Where the lead leaves a hobby servo, something must seal the hole and keep a tug of 10 N away from the solder joints.

- Lead: a flat ribbon of three round wires, each ø1.3 mm, side by side. It is threaded through before soldering.
- Opening: 6 mm wide and 3 mm high, in a plastic end wall 1.0 to 1.1 mm thick. The wall is split near the bottom of the opening, so the part is laid in from below and the case closes on it.
- Behind the wall: a pocket 7.8 mm wide, with its floor 2.7 mm below the opening's centre.
- The wires are bent sharply in use, and meet dust, grease and −10 to 50 °C.
- 100,000 a year.

Sealing and gripping both call for something soft that the closing case can squeeze. NBR rubber resists grease and is moulded round a blade that forms the slot for the ribbon.

The slot is 3.9 x 1.3 mm, the size of the three wires. The neck is 6.2 x 3.4 mm for a 6 x 3 mm opening. Shutting the case presses the rubber above and below the wires from 1.05 to 0.85 mm, about a fifth, and that grips the lead. The holding force is still to be tested.

A flange on each side of the wall, 7.4 x 4.4 x 0.9 mm, keeps the grommet from being pulled out or pushed in. The neck between them is 1.25 mm long, so it drops over the wall easily.

Outside, a boot 2.5 mm long narrows toward its mouth, so the wires bend gradually instead of over the edge of the case.

CAD program (FreeCAD, mm):

```python
"""Grommet."""

import math

import FreeCAD as App
import Part
from FreeCAD import Vector

EXIT_W = 6
EXIT_H = 3
FLANGE = 0.7
FLANGE_T = 0.9
BOOT_L = 2.5
GROMMET_NECK = 1.25
SQUEEZE = 0.4  # the shut case takes a fifth off the neck's walls, which then grip the lead
WIRE_D = 1.3


def rounded_rectangle(w, h, r, z):
    x, y = w / 2 - r, h / 2 - r
    corners = [(x, y, 0), (-x, y, 90), (-x, -y, 180), (x, -y, 270)]
    d = r * math.sqrt(0.5)
    edges = []
    for i, (cx, cy, angle) in enumerate(corners):
        nx, ny, _ = corners[(i + 1) % 4]
        sx, sy = [(1, 1), (-1, 1), (-1, -1), (1, -1)][i]
        # each arc runs counterclockwise, from one side's end to the next side's start
        start, end = [
            (Vector(cx + r, cy, z), Vector(cx, cy + r, z)),
            (Vector(cx, cy + r, z), Vector(cx - r, cy, z)),
            (Vector(cx - r, cy, z), Vector(cx, cy - r, z)),
            (Vector(cx, cy - r, z), Vector(cx + r, cy, z)),
        ][i]
        edges.append(Part.Arc(start, Vector(cx + sx * d, cy + sy * d, z), end).toShape())
        edges.append(Part.LineSegment(end, end + Vector(nx - cx, ny - cy, 0)).toShape())
    return Part.Wire(edges)


def slot(length, width, z):
    r = width / 2
    x = length / 2 - r
    return Part.Wire([
        Part.LineSegment(Vector(-x, -r, z), Vector(x, -r, z)).toShape(),
        Part.Arc(Vector(x, -r, z), Vector(x + r, 0, z), Vector(x, r, z)).toShape(),
        Part.LineSegment(Vector(x, r, z), Vector(-x, r, z)).toShape(),
        Part.Arc(Vector(-x, r, z), Vector(-x - r, 0, z), Vector(-x, -r, z)).toShape(),
    ])


def make_grommet():
    """Drawn along z, from the face of its outer flange toward the boot's mouth."""
    flanges = [
        Part.Face(
            rounded_rectangle(EXIT_W + 2 * FLANGE, EXIT_H + 2 * FLANGE, 0.6, z)
        ).extrude(Vector(0, 0, FLANGE_T))
        for z in (0, -GROMMET_NECK - FLANGE_T)
    ]

    neck_w, neck_h = EXIT_W + SQUEEZE / 2, EXIT_H + SQUEEZE
    neck = Part.makeBox(
        neck_w, neck_h, GROMMET_NECK, Vector(-neck_w / 2, -neck_h / 2, -GROMMET_NECK)
    )

    boot_w, boot_h, boot_r = EXIT_W + 0.4, EXIT_H + 0.6, 1.2
    inset = BOOT_L * math.tan(math.radians(7))
    boot = Part.makeLoft(
        [
            rounded_rectangle(boot_w, boot_h, boot_r, FLANGE_T),
            rounded_rectangle(
                boot_w - 2 * inset, boot_h - 2 * inset, boot_r - inset, FLANGE_T + BOOT_L
            ),
        ],
        True,
        True,
    )

    grommet = neck.multiFuse(flanges + [boot]).removeSplitter()
    hole = Part.Face(slot(3 * WIRE_D, WIRE_D, -2 * BOOT_L)).extrude(Vector(0, 0, 4 * BOOT_L))
    return grommet.cut(hole).removeSplitter()


result = make_grommet()
Part.show(result)
```
